Under a camera plate that slides in a dovetailed rail, this part carries the clamp screw along and takes its push. From the floor of the rail's channel, the channel is 35 mm wide up to 3 mm, the plate's underside is at 3.3 mm, and the floor itself is 4 mm thick with a slot 9 mm wide and 86 mm long, which must stop the plate after 70 mm. An M6 screw, turned by hand from below, threads through this part and pushes the plate up with about 800 N. The plate has two magnets, 6 x 2 mm, 12.5 mm either side of the screw along the rail, and the part must stay under it when all is loose; 1,000 a year.

The screw lifts the plate against the rail's lips and presses this part down on the channel's floor, so the rail is gripped between them. The part is a flat plate of 35 x 34.6 x 3 mm. It has 0.2 mm of play to either side of the channel and stays 0.3 mm below the camera plate.

Three millimetres give M6 only three turns of thread. A boss below, 3.5 mm deep, brings that to 6.5 mm and still ends 0.5 mm short of the rail's underside. It is 8.8 mm wide to run in the slot, and 16 mm long, so the slot's ends stop it after 70 mm. The plate's own sides keep the part from turning with the screw: they meet the channel after 0.9 degrees, where the boss would meet the slot only after 1.6.

Two magnets sit opposite the plate's own, in seats 2.2 mm deep, just under the surface so that they can't scrape. They draw plate and slider into line for the screw. I mill it from 6061, top first.

CAD program (CadQuery, mm):

```python
"""Slider."""

import cadquery as cq

slot_w = 9
slider_l, slider_w, slider_t, slider_r, slider_bevel = 35, 34.6, 3, 4, 0.6
slider_boss, slider_boss_l = 3.5, 16  # runs in the rail's slot
magnet_d = 6
magnet_x = 12.5
magnet_seat = 2.2

nut_boss_d = slot_w - 0.2
magnet_places, magnet_seat_d = [(-magnet_x, 0), (magnet_x, 0)], magnet_d + 0.1

slider_boss_outline = (
    cq.Sketch()
    .rect(slider_boss_l, nut_boss_d)
    .vertices()
    .fillet(nut_boss_d / 2 - 0.001)
)
boss = cq.Workplane("XY").placeSketch(slider_boss_outline).extrude(-slider_boss)

result = (
    cq.Workplane("XY")
    .rect(slider_l, slider_w)
    .extrude(slider_t)
    .edges("|Z")
    .fillet(slider_r)
    .faces(">Z")
    .chamfer(slider_bevel)
    .union(boss)
    .faces(">Z")
    .workplane(origin=(0, 0, slider_t))
    .hole(6)
    .pushPoints(magnet_places)
    .hole(magnet_seat_d, magnet_seat)
)
```
